Two a year are needed of the rim that edges the lid of a small combat robot and holds the spinning ring down. Radii run from the ring's axis, heights from the top plate's underside, and angles are mirrored left and right. The plate, 1.5 mm thick and 95 mm in radius, takes 28 M2.5 screws at radius 92 (0, 8.3, 26, 31.3, 51, 56.2, 73.8, 90, -12.5, -30.2, -35.5, -55, -60.3, -77.7, -90°). Its edge has scallops of 3 mm radius centred at radius 95.3 (4.3, 20.8, 41, 61.3, 78.5, -7.7, -25.3, -45, -65.4, -82.5°), and a notch of 7 mm radius round each of the bearings, whose tops reach 0.1 mm above its underside. Eight 4 x 9 x 4 bearings on radial 3.98 mm pins with 6 mm heads stand at radius 92, height -4.4, at 15.5, 66.5, -20 and -70.7°; each takes 131 N upward in a central hit, and up to 530 N in one at the weapon's tip. They run on a steel track at height -9.3. Posts of the chassis, 7 mm wide and 86.8 mm in outer radius, stand 0.2 mm behind the pins' heads and reach up to height 0. The ring's guard has a 96 mm bore radius, and higher up a lip of 99.5 mm radius ending at -1.55. Twelve nuts with 18 mm flanges and 8 mm barrels clamp the lid at radius 80 (0, 23.3, 59, 90, -27.3, -63, -90°). Motors need 23 mm openings at radius 70.5 (41, -45.5°).

Bearing pockets, clamping seats and motor collars in one light piece suit printed PA12; at two a year a mould can't pay.

The brim has a radius of 98.7 mm, 0.8 mm inside the guard's lip, and the plate lies flush in it. The 28 screws go into 3 mm inserts melted into 3.5 mm seats.

Eight towers reach down inside the guard. At 95.5 mm radius they clear the guard by 0.5 mm, and a chamfer leads them in. Each ends at -8.5, which leaves its bearing 0.4 mm proud: in an overload the ring lands on the tower instead of crushing the bearing further. Lands of 5.4 mm diameter in each pocket touch only the bearing's inner ring. The pin seats are 4.2 mm, so that the pins go in by hand even where a printed hole comes out 0.2 mm small. The seats don't hold the pins: the chassis's posts behind the heads keep them in.

Arms 12 mm wide carry the nuts' seats, 2 mm thick, and are 3.5 mm deep from the nut's axis out to the rim, where they hold the lid down.

The model, in CadQuery:

```python
"""Upper rim. Here z = 0 is the ground; the top plate's underside, from which the brief counts heights, is at Z_DECK = 33.5."""

import math
import cadquery as cq


def polar(r, angle):
    return r * math.cos(math.radians(angle)), r * math.sin(math.radians(angle))


def both_sides(angles):
    """Angles of the right half and their mirror images, anticlockwise from the robot's right, seen from above."""
    return sorted({round(b % 360, 1) for a in angles for b in (a, 180 - a)})


Z_BOTTOM = 3  # the chassis's ground clearance
BODY_H = 32
PLATE_T = 1.5
Z_TOP = Z_BOTTOM + BODY_H
Z_DECK = Z_TOP - PLATE_T
RIM_R = 98.7
RIM_BORE_R = 88
RIM_EDGE = 1.5
BRIM_H = 3.2
PLATE_R = 95
GAP = 0.2  # round printed and inlaid pieces
LEAD_IN = 0.3
SCALLOP_R, SCALLOP_CIRCLE_R = 3, 95.3
SCALLOP_ANGLES = both_sides([4.3, 41, 78.5, -7.7, -45, -82.5])
LOBE_SCALLOP_ANGLES = both_sides([20.8, 61.3, -25.3, -65.4])
LOBE_R = 7
RIM_SCREW_R = 92
RIM_SCREW_ANGLES = both_sides([0, 8.3, 26, 31.3, 51, 56.2, 73.8, 90, -12.5, -30.2, -35.5, -55, -60.3, -77.7, -90])
RIM_SCREWS = [polar(RIM_SCREW_R, a) for a in RIM_SCREW_ANGLES]
SCREW_D = 2.5
INSERT_L = 3
INSERT_SEAT_D = SCREW_D + 1
RING_Z = Z_BOTTOM + 19
TRACK_T = 4.4  # the steel ring's thickness where the bearings run
MOUNT_CIRCLE_R = 80
MOUNT_ANGLES = both_sides([0, 23.3, 59, 90, -27.3, -63, -90])
MOUNTS = [polar(MOUNT_CIRCLE_R, a) for a in MOUNT_ANGLES]
FLANGE_D = 18
BARREL_D = 8
SEAT_R, SEAT_T, SEAT_ARM_W = 8.8, 2, 12  # the rim's pad under each flange
Z_SEAT = Z_DECK - SEAT_T
AXIAL = (4, 9, 4)
AXIAL_R = 92
AXIAL_ANGLES = both_sides([15.5, 66.5, -20, -70.7])
AXIAL_WINDOW = 4.8
END_PLAY, ROLLER_PROUD = 0.4, 0.4  # the ring's float, and how far the rollers stand out of the towers on which it lands in an overload
TOWER_R, TOWER_W, LAND_D, LAND_H = 95.5, 12.4, 5.4, 0.3  # a land on each cheek touches the inner ring only
Z_UPPER_AXIAL = RING_Z + TRACK_T / 2 + END_PLAY + AXIAL[1] / 2
RIM_PIN_SEAT_D = 4.2  # 0.2 wider than the pin; this play adds as much to the ring's float
PIN_HEAD_D = 6
PIN_HEAD_R = 87.9
OPENING_D = 23
OPENING_ANGLES = both_sides([41, -45.5])
OPENINGS = [polar(70.5, a) for a in OPENING_ANGLES]


def level(z):
    return cq.Workplane("XY", origin=(0, 0, z))


def radial(r, angles):
    """Places on a circle, each with its x axis pointing outward."""
    return [cq.Location(cq.Vector(*polar(r, a), 0), cq.Vector(0, 0, 1), a) for a in angles]


def spoke(r, angle, z):
    """A plane whose z axis points outward along a radius."""
    return cq.Plane(origin=(*polar(r, angle), z), xDir=(*polar(1, angle + 90), 0), normal=(*polar(1, angle), 0))


def plate_outline(grow=0):
    """The scalloped edge by which a plate keys into its rim."""
    return (
        cq.Sketch()
        .circle(PLATE_R + grow)
        .push(radial(SCALLOP_CIRCLE_R, SCALLOP_ANGLES + LOBE_SCALLOP_ANGLES))
        .circle(SCALLOP_R - grow, mode="s")
        .push(radial(AXIAL_R, AXIAL_ANGLES))
        .circle(LOBE_R - grow, mode="s")
        .reset()
        .vertices()
        .filter(lambda v: abs(v.Center().y) > 1)  # not the start of the plate's circle
        .fillet(1.2 + grow)
    )


def roller_pocket():
    """The room of an axial roller and its pin, about a radial z axis; it is open toward the ring, along y."""
    long, seat, mouth = AXIAL[1] + 4 * GAP, RIM_PIN_SEAT_D / 2, RIM_BORE_R - AXIAL_R
    pin = (
        cq.Workplane("XZ")
        .polyline([(0, mouth - LEAD_IN), (seat + 2 * LEAD_IN, mouth - LEAD_IN), (seat, mouth + LEAD_IN), (seat, -mouth), (0, -mouth)])
        .close()
        .revolve(360, (0, 0), (0, 1))
    )
    return (
        cq.Workplane("XY")
        .center(0, -long / 2)
        .slot2D(2 * long, long, 90)
        .extrude(AXIAL_WINDOW / 2, both=True)
        .cut(cq.Workplane("XY").cylinder(2 * AXIAL_WINDOW, LAND_D / 2))
        .union(cq.Workplane("XY").cylinder(AXIAL_WINDOW - 2 * LAND_H, LAND_D / 2))
        .union(pin)
    )


def towers(z, angles, wide, height):
    """The rim's towers, which reach down inside the ring's guard."""
    return (
        level(z)
        .pushPoints(radial(AXIAL_R, angles))
        .rect(12, wide)
        .extrude(height)
        .intersect(level(z).circle(TOWER_R).extrude(height))
    )


under, tower_end = Z_DECK - INSERT_L - 0.5, Z_UPPER_AXIAL - AXIAL[1] / 2 + ROLLER_PROUD

rim = (
    level(Z_TOP - BRIM_H)
    .circle(RIM_R)
    .extrude(BRIM_H)
    .edges(">Z")
    .fillet(RIM_EDGE)
    .union(level(under).circle(TOWER_R).extrude(Z_DECK - under))
    .union(towers(tower_end, AXIAL_ANGLES, TOWER_W, under - tower_end))
    .edges("<Z")
    .chamfer(LEAD_IN)  # leads the towers into the ring's guard
)

# the top plate lies flush in it
rim = rim.cut(level(Z_DECK).placeSketch(plate_outline(grow=GAP)).extrude(PLATE_T))
rim = rim.cut(level(Z_DECK).circle(RIM_BORE_R).extrude(-BODY_H))

# seats of the mounts, collars of the motor openings
rim = (
    rim.union(level(Z_SEAT).pushPoints(MOUNTS).circle(SEAT_R).extrude(SEAT_T))
    .union(level(Z_SEAT).pushPoints(OPENINGS).circle(OPENING_D / 2 + 2.5).extrude(SEAT_T))
    .union(level(Z_SEAT).pushPoints(radial(RIM_BORE_R - 2, MOUNT_ANGLES + OPENING_ANGLES)).rect(7, SEAT_ARM_W).extrude(SEAT_T))
    .cut(level(Z_SEAT).pushPoints(OPENINGS).circle(OPENING_D / 2).extrude(SEAT_T))
)

# each seat is as deep as the rim where it holds the lid down
rim = rim.union(
    level(under)
    .pushPoints(radial((RIM_BORE_R + 1 + MOUNT_CIRCLE_R) / 2, MOUNT_ANGLES))
    .rect(RIM_BORE_R + 1 - MOUNT_CIRCLE_R, SEAT_ARM_W)
    .extrude(Z_DECK - under)
)

rim = (
    rim.cut(level(Z_DECK).pushPoints(MOUNTS).circle(FLANGE_D / 2 + GAP).extrude(PLATE_T))
    .union(level(Z_DECK).pushPoints(MOUNTS).circle(BARREL_D / 2 + 1.3).extrude(-2 * SEAT_T))
    .copyWorkplane(level(Z_DECK))
    .pushPoints(MOUNTS)
    .cskHole(BARREL_D + GAP, BARREL_D + 1.2, 90)
    .copyWorkplane(level(Z_TOP))
    .pushPoints(RIM_SCREWS)
    .hole(INSERT_SEAT_D)
)

rim = rim.cut(level(Z_TOP).pushPoints(radial(AXIAL_R, AXIAL_ANGLES)).rect(AXIAL_WINDOW, AXIAL_WINDOW).extrude(-2 * PLATE_T))
pocket = roller_pocket().val()
for a in AXIAL_ANGLES:
    rim = rim.cut(pocket.moved(cq.Location(spoke(AXIAL_R, a, Z_UPPER_AXIAL))))
    # the way in for the pins' heads
    rim = rim.cut(cq.Workplane(spoke(PIN_HEAD_R, a, Z_UPPER_AXIAL)).circle(PIN_HEAD_D / 2 + GAP).extrude(-2 * SEAT_R))

result = rim
```
